Needed: 120 pinions a year that drive a robot carriage along a hardened, ground rack.

- Rack: module 4, helix 19.53°, right-hand, 39 mm wide.
- The pinion's axis can be set 40 to 45 mm from the rack's pitch line.
- Gearbox shaft: 35 mm, with a 10 mm key, 70 N m steady, 200 N m peak, at most 375 rpm.
- The carriage needs 1.5 m/s and 1.3 kN steady.
- Measured down from the shaft's shoulder: the rack begins at 26.5 mm, the shaft ends at 52 mm and the beam's surface lies at 65 mm.
- A disc, 48 mm across and 8 mm thick, is screwed to the shaft's end and holds the pinion. It mustn't stand out below it.
- The carriage reverses all day; the rack is greased.

The number of teeth follows from speed, force and axis distance. With 20 teeth the pitch diameter is 84.9 mm. That gives 337 rpm at 1.5 m/s, 70 / 0.0424 = 1,650 N, and an axis 42.4 mm from the pitch line, in the middle of the setting range.

Against a hardened rack the teeth must be hard and the core tough, so I take 16MnCr5, hobbed, case-hardened to 60 HRC and ground. The toothed part is 36 mm wide; its helix is left-hand, as a right-hand rack needs. A 60 mm hub reaches up to the shaft's shoulder; it is smaller than the 75 mm root circle, so the hob runs out freely.

The whole pinion is 61 mm high and clears the beam by 4 mm. A recess in the lower end, 50 mm across and 8 mm deep, takes the disc flush. The shaft stops 1 mm short of the recess's floor, so the disc clamps the pinion and not the shaft. The keyway is broached right through.

CAD program (build123d, mm):

```python
"""Pinion."""

import functools
import math
from build123d import *

MODULE = 4
HELIX = 19.5283
TEETH = 20
MT = MODULE / math.cos(math.radians(HELIX))
SHAFT_D = 35  # gearbox shaft


def tooth_flank(teeth):
    """Points (radius, half angle of the tooth) of an involute in the transverse plane, from root to tip."""
    pressure = math.atan(math.tan(math.radians(20)) / math.cos(math.radians(HELIX)))
    pitch = MT * teeth / 2
    base, half = pitch * math.cos(pressure), (math.pi / 2 * MT - 0.15) / 2 / pitch
    out = []
    for k in range(7):
        r = max(base, pitch - MODULE) + (pitch + MODULE - max(base, pitch - MODULE)) * k / 6
        a = math.acos(min(base / r, 1))
        out.append((r, half + (math.tan(pressure) - pressure) - (math.tan(a) - a)))
    return out


def gear(teeth, width):
    """Helical gear about Z from z = 0 up; at z = 0 a gap points along +Y."""
    flank, root, step = tooth_flank(teeth), MT * teeth / 2 - 1.25 * MODULE, 2 * math.pi / teeth
    spot = lambda r, a: Vector(r * math.cos(a), r * math.sin(a))
    with BuildSketch() as s:
        with BuildLine():
            for k in range(teeth):
                mid = math.pi / 2 + (k + 0.5) * step
                right, left = [spot(r, mid - a) for r, a in flank], [spot(r, mid + a) for r, a in reversed(flank)]
                low, after = spot(root, mid - flank[0][1]), spot(root, mid + flank[0][1])
                Line(low, right[0])
                Spline(*right)
                Line(right[-1], left[0])
                Spline(*left)
                Line(left[-1], after)
                ThreePointArc(after, spot(root, mid + step / 2), spot(root, mid + step - flank[0][1]))
        make_face()
        fillet(s.vertices().filter_by(lambda v: Vector(v).length < root + 0.1), 0.45 * MODULE)
    twist = -math.degrees(width * math.tan(math.radians(HELIX)) / (MT * teeth / 2))
    return Solid.extrude_linear_with_rotation(s.sketch.face().outer_wire(), (0, 0, 0), (0, 0, width), twist)


PINION_Z, PINION_B, PINION_TOP = -51, 36, 10  # pinion
DISC_T = 8


@functools.cache
def make_pinion():
    """Helical pinion with a keyed bore, a hub up to the shaft's shoulder and a sunk end for the retaining disc. Z = 0 at its lower end."""
    height = PINION_TOP - PINION_Z
    with BuildPart() as blank:
        Cylinder(MT * TEETH / 2 + MODULE, PINION_B, align=(Align.CENTER, Align.CENTER, Align.MIN))
        chamfer(blank.edges().filter_by(GeomType.CIRCLE), 0.5)
    with BuildPart() as p:
        add(gear(TEETH, PINION_B))
        add(blank.part, mode=Mode.INTERSECT)
        with Locations((0, 0, PINION_B)):
            Cylinder(30, height - PINION_B, align=(Align.CENTER, Align.CENTER, Align.MIN))
        fillet(p.edges().filter_by(GeomType.CIRCLE).filter_by(lambda e: abs(e.radius - 30) < 0.01).sort_by(Axis.Z)[0], 1)
        Cylinder(SHAFT_D / 2, 3 * height, mode=Mode.SUBTRACT)
        Cylinder(25, 2 * DISC_T, mode=Mode.SUBTRACT)
        with Locations((0, 0, height / 2)):
            Box(SHAFT_D / 2 + 3.3, 10, 2 * height, align=(Align.MIN, Align.CENTER, Align.CENTER), mode=Mode.SUBTRACT)
    return p.part


result = make_pinion()
```
